Design the hot face that welds foil to the rims of a 96-well plate. Datum: its centre; y positive to the rear.

- Wells lie at 9 mm pitch, 12 x 8, with rims up to 8 mm across. All must be covered.
- It passes through a frame window 116 x 79 mm with 5 mm corners.
- Works up to 200 °C and should heat in a few minutes; the foil must not stick. Force: 300 N.
- Two cartridge heaters, 8 x 70 mm, 130 W each, and a 4 x 40 mm temperature probe are replaced from the rear.
- It hangs on four M4 screws through 10 mm ceramic posts at x ±44, y ±30. These screws enter by 8 mm.
- On top it carries a thermal cut-out (two M3 screws, 24 mm apart) and an M4 earth screw, both reached through an opening 68 x 54 mm centred at y -4.

One per machine, 1,500 machines a year.

Rims span 107 x 71 mm and the window is 116 x 79, so 112 x 75 mm covers them all and leaves 2 mm all round. Aluminium 6061 spreads heat well, and milling gives the flat face and the deep bores. A PTFE coat keeps the foil from sticking.

The thickness of 15.5 mm follows from the 8 mm heater bores: 4 mm of metal lies below them and 3.5 above. The bores run 67 mm deep from the rear at x ±28, with the probe between them. Set screws from above, at y 14, clamp all three and stay within the service opening.

The mass is about 0.33 kg, so 180 K of heating takes 0.33 x 900 x 180 / 260 = 206 s before losses.

The M4 threads are 9.5 mm deep for 8 mm of screw. Their core holes end 4 mm above the working face, which stays unbroken.

The part in build123d (millimetres):

```python
"""Platen."""

import math
from build123d import *

STRIP, SKIN, SHEET, PLATE = 0.5, 1, 1.5, 2
PITCH = {2: 0.4, 3: 0.5, 4: 0.7, 6: 1}
WIDTH = 178
DEPTH = 327
FLOOR_Z = 15
TOP_Z = 310
FLANGE = 18
SIDE_SCREW_END, LOW_SCREW_Z = 52, 25
FOOT_X = 58
FOOT_YS = (13, 295)
FOOT_WEB = 5
REAR_Y = DEPTH - SKIN - SHEET
BROW_DEPTH = 38
FACE_Y, FACE_Z, FACE_R = -43, 212, 300  # crest and radius of the machine's bowed front; the platen's face is flat
BEZEL_BOSSES = [(79.5, 305, 13), (70, 100, 18)]  # x, z and depth of the hole
KNOB_Z = 243
TILT = 8
BOARD_T = 1.6
KEYS_DOWN = 13
PANEL_SCREWS = [(x, y) for x in (-64, 64) for y in (-8, 45)]
KEYS_SCREWS = [(-18, -11), (18, -11)]
AXIS_Y = 60
FRAME_X = 85
TIE_Y = 40
SHELF_Z = 63
DECK_Z = 140
BRIDGE_Z = 287
BRIDGE_BACK = 52
WALL_Y = -12
INSIDE_X, FLANGE_HOLE = FRAME_X - PLATE, 11
STROKE = 38
LIFT_MOTOR, MOTOR_FLANGE = (56.4, 41, 38.1, 47.14, 5.1, 5), 5  # NEMA 23: square, length, pilot, and spacing, size and depth of the holes
YOKE_Z = SHELF_Z + FLANGE
YOKE_W = 34
ROD_X = 28
ROD_L = 60
BUSH_PCD = 23
TABLE_T = 7
TABLE_Z = YOKE_Z + ROD_L + TABLE_T
EYE_FOOT = 3.1
EYE_HOLES = 19
LIFT_FLAG = (-14, -4.5)
LIFT_EYE_ZS = (YOKE_Z + LIFT_FLAG[0] + 1, YOKE_Z + STROKE + LIFT_FLAG[1] - 1)  # each beam breaks 1 before its stop
TRAVEL = 170
RAIL_X = 66.5
RAIL_HOLES = (-20, 120, 200)
BLOCK_Y = 14
GUIDE_H = 10
TRAY_YS = (-28, 225)
TRAY_T = 8
TRAY_NEST = 4
TRAY_Z = DECK_Z + GUIDE_H + TRAY_T
DRAWER_MOTOR = (35.2, 34, 22, 26, 3, 4.5)  # NEMA 14
PINION_X = 36
PINION_Y = 11
MODULE = 1
TEETH = 20
RACK_HOLES = (4, 115, 150)
PITCH_R = MODULE * TEETH / 2
BRACKET_X = 38
FLAG_X = -42.5
FLAG_YS = (190, 210)
DRAWER_EYE_YS = (FLAG_YS[0] - TRAVEL + 1, FLAG_YS[1] - 0.5)  # the beams break 1 and 0.5 before the stops
LEAF_T = 0.8
LEAF_X = -57
PAN_Z = TRAY_Z - TRAY_NEST
PLATEN_L, PLATEN_W, PLATEN_T, PLATEN_Z, PLATEN_R, PLATEN_THREAD, PLATEN_CORE = 112, 75, 15.5, 210, 3, 9.5, 11.5
HEATER_X, HEATER_D, HEATER_DEPTH, PROBE_D, PROBE_DEPTH, BORE_Z, SET_Y = 28, 8, 67, 4, 37, 8, 14
CUTOUT_Y, CUTOUT_HOLES, EARTH_SCREW = -12, 24, (19, SET_Y)
POST_X = 44
POST_Y = 30
POST_L = 10
SHIELD_Z = PLATEN_Z + PLATEN_T + POST_L + STRIP
CARRIER_T = 6
CARRIER_Z = SHIELD_Z + POST_L
SWITCH_Y = 106
SWITCH_T = 6.4
SWITCH_DOWN = 8.5
INLET = (-45, 58)
EARTH_SPOTS = [(-28, 85), (-8, 85)]
SUPPLY = (-30, 150)
CONTROL = (0, 250)
FAN = (43, 172)
FAN_HOLES = 50
NEUTRAL = (52, 52)
NEUTRAL_HOLES = 28
INLET_FLANGE = 3
CONTROL_W = 130
CONTROL_H = 80
STANDOFF_L = 8
CONTROL_HOLES = [(s * (CONTROL_W / 2 - 5), t * (CONTROL_H / 2 - 5)) for s in (-1, 1) for t in (-1, 1)]
BASE_STUD = (-15, 280)
LUG_T = 0.8
WASHER_T = 0.5
CLIP_T = 2
SIDES = (-1, 1)
FOUR = [(s, t) for s in SIDES for t in SIDES]
DOWN, FRONT, BACK = Rot(180, 0, 0), Rot(90, 0, 0), Rot(-90, 0, 0)
SIDE = {s: Rot(0, 90 * s, 0) for s in SIDES}


def face_y(z):
    return FACE_Y + FACE_R - math.sqrt(FACE_R**2 - (z - FACE_Z) ** 2)


def on_axis(z, x=0, y=0):
    return Pos(x, AXIS_Y + y, z)


def on_rear(spot, x=0, z=0, inward=0):
    return Pos(spot[0] + x, REAR_Y - inward, spot[1] + z)


PAN_AT, PLATEN_AT, SHIELD_AT, CARRIER_AT = (on_axis(z) for z in (PAN_Z, PLATEN_Z, SHIELD_Z, CARRIER_Z))
BRACKET_AT, GUARD_AT = Pos(0, TRAY_YS[0] - PLATE, TRAY_Z), Pos(0, WALL_Y + TRAVEL, TRAY_Z)
PANEL_AT = Pos(0, face_y(KNOB_Z), KNOB_Z) * Rot(90 - TILT, 0, 0)
KEYS_AT = PANEL_AT * Pos(0, 0, -KEYS_DOWN - BOARD_T)
CONTROL_AT = on_rear(CONTROL, inward=STANDOFF_L - SHEET) * FRONT
SWITCH_AT = Pos(INSIDE_X - SWITCH_T / 2, SWITCH_Y, CARRIER_Z - SWITCH_DOWN)
DRAWER_EYES = [Pos(FLAG_X, y, DECK_Z - PLATE - EYE_FOOT) for y in DRAWER_EYE_YS]
LIFT_EYES = [on_axis(z, -INSIDE_X, (PLATE - YOKE_W) / 2) * SIDE[1] * Rot(0, 0, 90) for z in LIFT_EYE_ZS]
BLOCKS = [Pos(s * RAIL_X, BLOCK_Y, DECK_Z) for s in SIDES]
BORES = [(-HEATER_X, HEATER_D, HEATER_DEPTH), (0, PROBE_D, PROBE_DEPTH), (HEATER_X, HEATER_D, HEATER_DEPTH)]
CLIPS = [*(on_axis(BRIDGE_Z - FLANGE_HOLE, x, BRIDGE_BACK) * BACK for x in (-25, 40)), Pos(-56, 10, BRIDGE_Z), Pos(-30, 170, DECK_Z - PLATE) * DOWN]
EARTHS = [*(on_rear(spot) * FRONT * Rot(0, 0, -90 * s) for spot, s in zip(EARTH_SPOTS, SIDES)), Pos(*BASE_STUD, FLOOR_Z + PLATE), PLATEN_AT * Pos(*EARTH_SCREW, PLATEN_T) * Rot(0, 0, 90)]
SCREWS = {
    "Foot screw": ("ISO7045", 4, 10, [Pos(s * FOOT_X, y, FLOOR_Z - FOOT_WEB) * DOWN for s in SIDES for y in FOOT_YS]),
    "Upright screw": ("ISO7380", 4, 8, [on_axis(FLOOR_Z, s * (FRAME_X - FLANGE_HOLE), t * TIE_Y) * DOWN for s, t in FOUR]),
    "Shelf screw": ("ISO7380", 4, 6, [on_axis(SHELF_Z - FLANGE_HOLE, s * FRAME_X, t * 22) * SIDE[s] for s, t in FOUR]),
    "Deck screw": ("ISO7380", 4, 6, [on_axis(DECK_Z - PLATE + FLANGE_HOLE, s * FRAME_X, t * TIE_Y) * SIDE[s] for s, t in FOUR]),
    "Bridge screw": ("ISO7380", 4, 6, [on_axis(BRIDGE_Z - FLANGE_HOLE, s * FRAME_X, t * TIE_Y) * SIDE[s] for s, t in FOUR]),
    "Wall screw": ("ISO7380", 4, 6, [Pos(s * 68, WALL_Y, z - FLANGE_HOLE) * FRONT for s in SIDES for z in (DECK_Z, BRIDGE_Z)]),
    "Lift motor screw": ("ISO4762", 4, 10, [on_axis(SHELF_Z - PLATE - MOTOR_FLANGE, s * LIFT_MOTOR[3] / 2, t * LIFT_MOTOR[3] / 2) * DOWN for s, t in FOUR]),
    "Rod screw": ("ISO4762", 4, 10, [on_axis(YOKE_Z - PLATE, s * ROD_X) * DOWN for s in SIDES]),
    "Table screw": ("ISO10642", 4, 16, [on_axis(TABLE_Z, s * ROD_X) for s in SIDES]),
    "Bush screw": ("ISO7380", 3, 6, [on_axis(DECK_Z, s * ROD_X, t * BUSH_PCD / 2) for s, t in FOUR]),
    "Barrier screw": ("ISO7380", 3, 10, [eye * Pos(t * EYE_HOLES / 2, 0, EYE_FOOT + PLATE) for eye in DRAWER_EYES for t in SIDES]
                      + [eye * Pos(t * EYE_HOLES / 2, 0, -PLATE) * DOWN for eye in LIFT_EYES for t in SIDES]),
    "Drawer motor screw": ("ISO7380", 3, 16, [Pos(PINION_X + s * DRAWER_MOTOR[3] / 2, PINION_Y + t * DRAWER_MOTOR[3] / 2, DECK_Z) for s, t in FOUR]),
    "Block screw": ("ISO7380", 3, 5, [block * Pos(s * 7.5, t * 8, -PLATE) * DOWN for block in BLOCKS for s, t in FOUR]),
    "Rail screw": ("ISO4762", 3, 8, [Pos(s * RAIL_X, y, TRAY_Z - TRAY_T - 3) * DOWN for s in SIDES for y in RAIL_HOLES]),
    "Rack screw": ("ISO7380", 3, 12, [Pos(PINION_X + PITCH_R + 4.6, y, TRAY_Z) for y in RACK_HOLES]),
    "Tab screw": ("ISO7380", 3, 6, [Pos(LEAF_X - 2, y, TRAY_Z + LEAF_T) for y in (FLAG_YS[0] + 4, FLAG_YS[1] - 4)]),
    "Bracket screw": ("ISO7380", 4, 8, [BRACKET_AT * Pos(s * BRACKET_X, FLANGE_HOLE, PLATE) for s in SIDES]),
    "Guard screw": ("ISO7380", 4, 8, [GUARD_AT * Pos(s * BRACKET_X, FLANGE_HOLE, SKIN) for s in SIDES]),
    "Door screw": ("TAPPING", 2.9, 9.5, [BRACKET_AT * Pos(s * 50, PLATE, z) * BACK * Rot(0, 0, 90) for s in SIDES for z in (14, 38)]),
    "Platen screw": ("ISO4762", 4, 35, [on_axis(CARRIER_Z + CARRIER_T, s * POST_X, t * POST_Y) for s, t in FOUR]),
    "Cut-out screw": ("ISO7045", 3, 6, [on_axis(PLATEN_Z + PLATEN_T + STRIP, s * CUTOUT_HOLES / 2, CUTOUT_Y) for s in SIDES]),
    "Earth screw": ("ISO7045", 4, 8, [EARTHS[-1] * Pos(0, 0, WASHER_T + LUG_T)]),
    "Switch screw": ("ISO7045", 2, 12, [SWITCH_AT * Pos(SWITCH_T / 2 + PLATE, t * 4.75, 0) * SIDE[1] for t in SIDES]),
    "Bezel screw": ("TAPPING", 2.9, 9.5, [Pos(s * x, WALL_Y + SHEET, z) * BACK for s in SIDES for x, z, _ in BEZEL_BOSSES]),
    "Panel screw": ("TAPPING", 2.9, 9.5, [KEYS_AT * Pos(x, y) * DOWN for x, y in PANEL_SCREWS + KEYS_SCREWS]),
    "Brow screw": ("TAPPING", 2.9, 9.5, [Pos(s * 45, BROW_DEPTH / 2, TOP_Z - SKIN) * DOWN for s in SIDES]),
    "Rear screw": ("ISO7380", 4, 6, [Pos(s * 50, REAR_Y + SHEET, LOW_SCREW_Z) * BACK for s in SIDES]),
    "Inlet screw": ("ISO7045", 3, 10, [on_rear(INLET, s * 18, inward=-SHEET - INLET_FLANGE) * BACK for s in SIDES]),
    "Fan screw": ("ISO7045", 3, 10, [on_rear(FAN, s * FAN_HOLES / 2, t * FAN_HOLES / 2, -SHEET) * BACK for s, t in FOUR]),
    "Terminal screw": ("ISO7045", 3, 10, [on_rear(NEUTRAL, s * NEUTRAL_HOLES / 2, inward=-SHEET) * BACK for s in SIDES]),
    "Supply screw": ("ISO7045", 3, 5, [on_rear(SUPPLY, z=t * 27.5, inward=-SHEET) * BACK for t in SIDES]),
    "Clip screw": ("ISO7380", 4, 8, [clip * Pos(0, 0, CLIP_T) for clip in CLIPS]),
    "Board screw": ("ISO7045", 3, 6, [CONTROL_AT * Pos(x, y, BOARD_T) for x, y in CONTROL_HOLES]),
    "Side screw": ("ISO7045", 4, 8, [Pos(s * WIDTH / 2, y, LOW_SCREW_Z) * SIDE[s] for s in SIDES for y in (SIDE_SCREW_END, DEPTH - SIDE_SCREW_END)]),
    "Flange screw": ("ISO7045", 3, 6, [Pos(s * 80, DEPTH, z) * BACK for s in SIDES for z in (60, 250)]),
    "Cover screw": ("ISO7045", 3, 6, [Pos(s * 50, DEPTH, TOP_Z - 9) * BACK for s in SIDES]),
}


def screws_in(at, name):
    """The places of these screws, seen from a piece that stands at `at`."""
    return [at.inverse() * place for place in SCREWS[name][3]]


with BuildPart() as platen:
    with BuildSketch():
        RectangleRounded(PLATEN_L, PLATEN_W, PLATEN_R)
    extrude(amount=PLATEN_T)
    for x, d, depth in BORES:
        with Locations(Pos(x, PLATEN_W / 2, BORE_Z) * BACK):
            Hole(d / 2, depth)
        with Locations((x, SET_Y, PLATEN_T)):
            Hole(1.5, PLATEN_T - BORE_Z)
    for name in ("Platen screw", "Cut-out screw", "Earth screw"):
        d = SCREWS[name][1]
        with Locations(*[(place.position.X, place.position.Y, PLATEN_T) for place in screws_in(PLATEN_AT, name)]):
            Hole(d / 2, PLATEN_THREAD)
            Hole((d - PITCH[d]) / 2, PLATEN_CORE)

result = platen.part
```
